- Joins a 450 g camera to the motor that tilts it.
- Datum: the tilt axis.
- Motor side: a 40 mm round face with an 11.96 mm spigot 2 mm high, wires through its middle, and four M2.5 threads at ±8.5, ±8.5 mm.
- Camera side: two 2.95 mm dowels, 2 mm high, 18 mm above and below the axis. Three M2.5 threads, 4.5 mm deep, lie 24.5 mm from the axis at 30, 110 and 255°, counted from the camera's rear by way of its top. A recess 29 mm wide and 3 mm deep surrounds the axis.
- Motor torque peaks at 0.4 N m. On landing the camera weighs three times as much, its centre of mass 34 mm from its side.
- The camera must come off and return to the same place.
- Outdoors; 10,000 a year.

Both neighbours are flat, so a flat plate does the job. It is pierced and blanked from 2.5 mm aluminium, then anodised. The landing load is only 0.45 x 29.4 x 34 = 450 N mm, so the thickness comes from the fits. It is more than the spigot's and the dowels' 2 mm, and neither touches bottom.

Only the 12 mm centre hole is reamed, because it sets the plate's place on the tilt axis. Two 3 mm holes take the dowels. At peak torque each carries 0.4 / 0.036 = 11 N, and they bring the camera back to the same angle.

The motor's screws go in from the camera's side, and their 2.5 mm heads disappear in its recess. The camera's screws go in from the motor's side. At 24.5 mm from the axis their heads clear the 40 mm motor, so the camera can be unscrewed without disturbing it. The outline is drawn in between the three screw lobes to save weight.

The model, in build123d:

```python
"""Camera plate."""

import math
from build123d import *

GIMBAL_HOLES = [(x, y) for x in (-8.5, 8.5) for y in (-8.5, 8.5)]
CUP_FLOOR = 2.5
GIMBAL_PILOT = 12
CAMERA_PLATE = [(17, -14.5, 18), (28.5, 15.5, 4.5), (-11.5, 30, 5), (-21, 8, 18), (-21, -8, 18), (-8.5, -31, 4.5)]
CAMERA_PEGS = [(0, 18), (0, -18)]
CAMERA_HOLES = [(24.5 * math.cos(math.radians(a)), 24.5 * math.sin(math.radians(a))) for a in (30, 110, 255)]
CUT = Mode.SUBTRACT


def outline(plane, corners, radius=0):
    """A polygon; a third number at a corner is its own radius."""
    with BuildSketch(plane) as sketch:
        with BuildLine():
            Polyline(*[c[:2] for c in corners], close=True)
        make_face()
        for c in corners:
            if r := c[2] if len(c) > 2 else radius:
                fillet(sketch.vertices().sort_by_distance((c[0], c[1], 0))[0], r)
    return sketch.sketch


def cone(d, start, end, end_d=None):
    """A round solid from start to end; end_d gives it a taper."""
    along = Vector(end) - Vector(start)
    plane = Plane(Vector(start), z_dir=along)
    return Solid.make_cone(d / 2, end_d / 2, along.length, plane) if end_d else Solid.make_cylinder(d / 2, along.length, plane)


def posts(d, spots, z0, z1, end_d=None, mode=Mode.ADD):
    add([cone(d, (x, y, z0), (x, y, z1), end_d) for x, y in spots], mode=mode)


def holes(d, spots, z0, z1, end_d=None):
    posts(d, spots, z0, z1, end_d, CUT)


CENTRE = [(0, 0)]

with BuildPart() as plate:
    extrude(outline(Plane.XY, CAMERA_PLATE), CUP_FLOOR, dir=(0, 0, 1))
    holes(GIMBAL_PILOT, CENTRE, 0, CUP_FLOOR)
    holes(3, CAMERA_PEGS, 0, CUP_FLOOR)
    holes(2.8, GIMBAL_HOLES + CAMERA_HOLES, 0, CUP_FLOOR)

result = plate.part
```
